All supply lines of a floor-mounted manipulator plug in at one removable panel at the back of its base. I need that panel, 60 a year.

It lies on a steel frame of 244 x 116 mm with 12 mm corners and a 190 x 90 mm opening. Measured from the frame's centre, the frame has M6 threads at ±112 mm across and ±38 mm up.

The panel carries two size 10B connector sockets. Each has a 93 x 43 mm flange, needs a 60 x 35 mm cut-out and is held by M4 screws on 83 x 32 mm; the screws are 12 mm long and the flange is 4 mm thick. It also carries an air bulkhead fitting with an M16 x 1.5 thread and a 19 mm hexagon. Fitters push and pull the plugs by hand. The hall is dusty.

Everything has to fit over a 190 x 90 mm opening, so the two sockets stand side by side at ±48 mm. Their flanges then have 3 mm between them and end at 94.5 mm, just inside the opening's edge at 95 mm. They sit 18 mm above centre, which leaves room for the air fitting 26 mm below it.

The panel is 6 mm S235 with the frame's outline. That thickness gives the M4 screws and the M16 x 1.5 fitting threads in the panel itself, so nobody has to hold nuts behind it. The M4 screws come through by 2 mm, and all of them end over the opening, clear of the frame.

Four 6.6 mm holes take the M6 screws. The outline and cut-outs are laser-cut; the holes are then drilled and tapped. A flat plate needs no bending and no tool.

Steel on steel, with screws up to 224 mm apart, the joint would let the hall's dust in. So a self-adhesive strip of soft closed-cell foam, 10 mm wide and 3 mm thick, runs round the panel's back, along the opening's edge and inside the four screws; the frame is 13 mm wide above and below the opening, so the strip fits.

Screws pulled tight on foam alone would crush it at the panel's ends and bow the panel. An M6 washer, 12 mm across and 1.6 mm thick, is therefore glued to the back round each screw hole. It stops the squeeze at 1.6 mm and lies 1 mm clear of the strip. Foam that pushes back with about 0.1 N/mm² bows the panel by some 0.2 mm midway between the screws, which leaves 1.2 mm of the 1.4 mm squeeze. The M6 screws are 16 mm long: 8.4 mm is left beyond panel and washer, enough for the whole thread in the 6 mm frame.

CAD program (OpenSCAD, mm):

```openscad
// Socket panel.

$fn = 96;

function grid(xs, ys) = [for (x = xs, y = ys) [x, y]];
function both(half, middle = 0) = [middle - half, middle + half];

clear_m6 = 6.6;
panel_w = 244;
panel_h = 116;
panel_t = 6;
panel_screws = grid(both(112), both(38));  // a 1.6 mm washer behind each stops the squeeze of the foam strip
// size 10B, EN 175301-801
sockets = grid(both(48), [18]);
socket_cutout = [60, 35];
socket_screws = grid(both(41.5), both(16));
air_inlet = [0, -26];

module rounded_rectangle(size, r) {
    offset(r) square([size.x - 2 * r, size.y - 2 * r], center = true);
}

module holes(d, at) {
    for (p = at) translate(p) circle(d = d);
}

linear_extrude(panel_t)
difference() {
    rounded_rectangle([panel_w, panel_h], 12);
    for (s = sockets) translate(s) {
        rounded_rectangle(socket_cutout, 3);
        holes(4, socket_screws);
    }
    holes(16, [air_inlet]);
    holes(clear_m6, panel_screws);
}
```
